We need the closed back of a rooftop fan cabinet, including the rear edges of both side door openings.
- Datum: cabinet centre, lower edge; x to the rear, z up. Outer planes: x 303.8 and y ±368.8.
- Floor pan inside, faces at x 302.6 and y ±367.6, top at z 55. Fixings (4 mm) at z 17: rear y 0 and ±240; sides x 260 and 290.
- Lid rim outside, inner top at z 633.8; fixings at z 622, same x and y.
- Doors lie flush with the sides and end at x 243.8. Their foam strips, x 235 to 241, seat 20 behind the side face.
- Door brackets behind those seats: fixings at x 235.8, z 87 and 146.
- Isolator, 150 high, outside at y 150, z 335: M16 cable gland through its centre, M4 screws 60 above and below. M6 earth bolt at y 170, z 170.
- Weather outside; up to 250 Pa suction inside, with the intake filter blocked.
- Quantity: 600 a year.

The back panel and the two rear door frames could be three pieces, but then two upright seams would face the weather. I fold them in one from 1.2 mm galvanised sheet. Six bends make the panel, a 58 mm return on each side, and a 20 mm step and 20 mm lip for each door's foam. The returns also stiffen the wide panel against suction.

The wall is 632 mm high, so the lid drops over it. Step and lip stop at 55.5 mm, just above the floor, while the outer faces continue down over the floor's skirt.

All holes are laser-cut in the flat. Rivets pass through 4.8 mm holes at the floor and door brackets, where this sheet lies outside, and swell in 4.2 mm holes under the lid's rim. The isolator gets a 16.5 mm gland hole and two of 4.5 mm; the earth bolt gets 6.6 mm.

CAD program (FreeCAD, mm):

```python
"""Rear wall. Folded in one with its two posts."""

import FreeCAD as App
import Part
from FreeCAD import Vector

SKIN = 1.2
RELIEF = 2.5  # thicknesses that a flange stops short of a corner
RIVET_HOLE, RIVET_FREE = 4.2, 4.8  # where a rivet swells, and under its head, which takes up the tolerance of the bends
CLEAR = {4: 4.5, 6: 6.6, 8: 9, 10: 11}  # ISO 273
LENGTH, WIDTH, HEIGHT = 610, 740, 635
END, SIDE = LENGTH / 2 - SKIN, WIDTH / 2 - SKIN  # outer faces of the posts
FLOOR = 55
TOP_GAP = 3
POST = 58
REBATE = 20
JAMB = END - POST
POST_RIVETS, RIVET_DROP, RIVET_RISE = (260, 290), 13, 17
WALL_RIVETS = (-240, 0, 240)
BRACKET_RIVETS = [(8, 32), (8, 91)]
BRACKET_X = JAMB - 2
SWITCH_AT = (150, 335)
SWITCH_SCREWS = (-60, 60)
EARTH_AT = (170, 170)
GLAND_D = 16

RIVET_Z = HEIGHT - RIVET_DROP


def on_sides(points, d):
    """Holes through both posts, at (x, z)."""
    return [Part.makeCylinder(d / 2, WIDTH, Vector(x, -WIDTH / 2, z), Vector(0, 1, 0)) for x, z in points]


def on_end(points, d):
    """Holes through the wall, at (y, z)."""
    return [Part.makeCylinder(d / 2, 16, Vector(END - 8, y, z), Vector(1, 0, 0)) for y, z in points]


def bends(shape, points):
    """Picks the upright edges at these points of the plan, on both sides."""
    return [
        e
        for e in shape.Edges
        if any(
            abs(e.CenterOfMass.x - x) < 0.01 and abs(abs(e.CenterOfMass.y) - y) < 0.01 for x, y in points
        )
    ]


# Plan of a post, from the lip of the door's rebate to the cabinet's corner
outer = [(JAMB - REBATE, SIDE - REBATE), (JAMB, SIDE - REBATE), (JAMB, SIDE), (END, SIDE)]
inner = [
    (JAMB - REBATE, SIDE - REBATE - SKIN),
    (JAMB + SKIN, SIDE - REBATE - SKIN),
    (JAMB + SKIN, SIDE - SKIN),
    (END - SKIN, SIDE - SKIN),
]
section = (
    [(x, -y) for x, y in outer]
    + outer[::-1]
    + inner
    + [(x, -y) for x, y in inner[::-1]]
)

outline = Part.makePolygon([Vector(x, y, 0) for x, y in section + section[:1]])
wall = Part.Face(outline).extrude(Vector(0, 0, HEIGHT - TOP_GAP))
wall = wall.makeFillet(SKIN, bends(wall, [outer[1], inner[2], inner[3]]))
wall = wall.makeFillet(2 * SKIN, bends(wall, [inner[1], outer[2], outer[3]]))

# the rebate ends above the floor
wall = wall.cut(Part.makeBox(JAMB + RELIEF * SKIN, WIDTH, FLOOR + 0.5, Vector(0, -WIDTH / 2, 0)))

# Rivets of the lid, the base and the door's brackets
holes = (
    on_sides([(x, RIVET_Z) for x in POST_RIVETS], RIVET_HOLE)
    + on_end([(y, RIVET_Z) for y in WALL_RIVETS], RIVET_HOLE)
    + on_sides([(x, RIVET_RISE) for x in POST_RIVETS], RIVET_FREE)
    + on_end([(y, RIVET_RISE) for y in WALL_RIVETS], RIVET_FREE)
    + on_sides([(BRACKET_X - u, FLOOR + v) for u, v in BRACKET_RIVETS], RIVET_FREE)
)

# Switch and earth
holes += (
    on_end([SWITCH_AT], GLAND_D + 0.5)
    + on_end([(SWITCH_AT[0], SWITCH_AT[1] + z) for z in SWITCH_SCREWS], CLEAR[4])
    + on_end([EARTH_AT], CLEAR[6])
)

result = wall.cut(holes)
Part.show(result)
```
